Where the lead leaves a toy car's servo, it needs a guard that also holds it against a 10 N tug. Take the lead's axis as the datum.

- Lead: three cores of 1.2 mm side by side.
- Opening: 5.4 wide and 2.8 high, in a 1.2 mm plastic wall. The wall is split, and its two parts close on the guard from above and below.
- Inside, the case floor lies 1.6 mm below the axis.
- Outside, the chassis slot is 9 mm wide and open at the top; its floor is 2.7 mm below the axis.
- The lead is bent sharply by hand just outside.
- Outdoor use, dust. 200,000 a year.

The closing case can do the gripping if the guard is soft and too large. I mould it in NBR rubber with a neck of 5.9 × 3.3 mm for the 5.4 × 2.8 mm opening. The slot for the cores is 3.7 × 1.3 mm. Of the 0.5 mm squeeze in height, 0.1 closes the slot and 0.4 compresses 2.0 mm of rubber, a fifth, onto the lead.

Flanges 0.8 mm thick on both sides of the wall stop it from sliding through. The inner one is only 2.8 mm high, to clear the floor; the outer one is 7 × 4 mm and fits the chassis slot. A tapered nose 3.5 mm long spreads the bend. How far the lead slips at 10 N is still to be tested.

CAD program (FreeCAD, mm):

```python
"""Grommet."""

import math

import FreeCAD as App
import Part
from FreeCAD import Vector

SHUT_OFF = 3
WALL = 1.2
CORE_D = 1.2
NECK_W, NECK_H, NECK_L, FLANGE, NOSE_L = 5.4, 2.8, WALL + 0.1, 0.8, 3.5  # grommet
SQUEEZE = 0.5  # by which its neck is larger than the notch: a fifth of the rubber, which grips the lead


def block(x, length, width, height):
    """A box along the lead from x, centred on it."""
    return Part.makeBox(length, width, height, Vector(x, -width / 2, -height / 2))


def rounded_rectangle(x, width, height, radius):
    """A wire square to the lead, centred on it."""
    y, z = width / 2, height / 2
    k = radius * (1 - math.sqrt(0.5))  # from a corner to the middle of its arc

    def line(y1, z1, y2, z2):
        return Part.LineSegment(Vector(x, y1, z1), Vector(x, y2, z2)).toShape()

    def arc(y1, z1, y2, z2, y3, z3):
        return Part.Arc(Vector(x, y1, z1), Vector(x, y2, z2), Vector(x, y3, z3)).toShape()

    return Part.Wire([
        line(-y + radius, -z, y - radius, -z),
        arc(y - radius, -z, y - k, -z + k, y, -z + radius),
        line(y, -z + radius, y, z - radius),
        arc(y, z - radius, y - k, z - k, y - radius, z),
        line(y - radius, z, -y + radius, z),
        arc(-y + radius, z, -y + k, z - k, -y, z - radius),
        line(-y, z - radius, -y, -z + radius),
        arc(-y, -z + radius, -y + k, -z + k, -y + radius, -z),
    ])


def lead_slot(x):
    """The grommet's passage for the three cores."""
    r = (CORE_D + 0.1) / 2
    y = (3 * CORE_D + 0.1) / 2 - r
    return Part.Face(Part.Wire([
        Part.LineSegment(Vector(x, -y, -r), Vector(x, y, -r)).toShape(),
        Part.Arc(Vector(x, y, -r), Vector(x, y + r, 0), Vector(x, y, r)).toShape(),
        Part.LineSegment(Vector(x, y, r), Vector(x, -y, r)).toShape(),
        Part.Arc(Vector(x, -y, r), Vector(x, -y - r, 0), Vector(x, -y, -r)).toShape(),
    ]))


neck = NECK_L / 2
grommet = block(-neck, NECK_L, NECK_W + SQUEEZE, NECK_H + SQUEEZE)

inner_flange = block(-neck - FLANGE, FLANGE, NECK_W + 2 * FLANGE + 0.2, NECK_H)

outer_flange = Part.Face(
    rounded_rectangle(neck, NECK_W + 2 * FLANGE, NECK_H + 1.2, 0.6)
).extrude(Vector(FLANGE, 0, 0))

# nose that eases the bend
inset = NOSE_L * math.tan(math.radians(SHUT_OFF))
nose = Part.makeLoft([
    rounded_rectangle(neck + FLANGE, NECK_W + 0.5, NECK_H + 0.5, 1.2),
    rounded_rectangle(neck + FLANGE + NOSE_L,
                      NECK_W + 0.5 - 2 * inset, NECK_H + 0.5 - 2 * inset, 1.2 - inset),
], True, True)

grommet = grommet.multiFuse([inner_flange, outer_flange, nose]).removeSplitter()
grommet = grommet.cut(lead_slot(-2 * NOSE_L).extrude(Vector(4 * NOSE_L, 0, 0)))

result = grommet.removeSplitter()
Part.show(result)
```
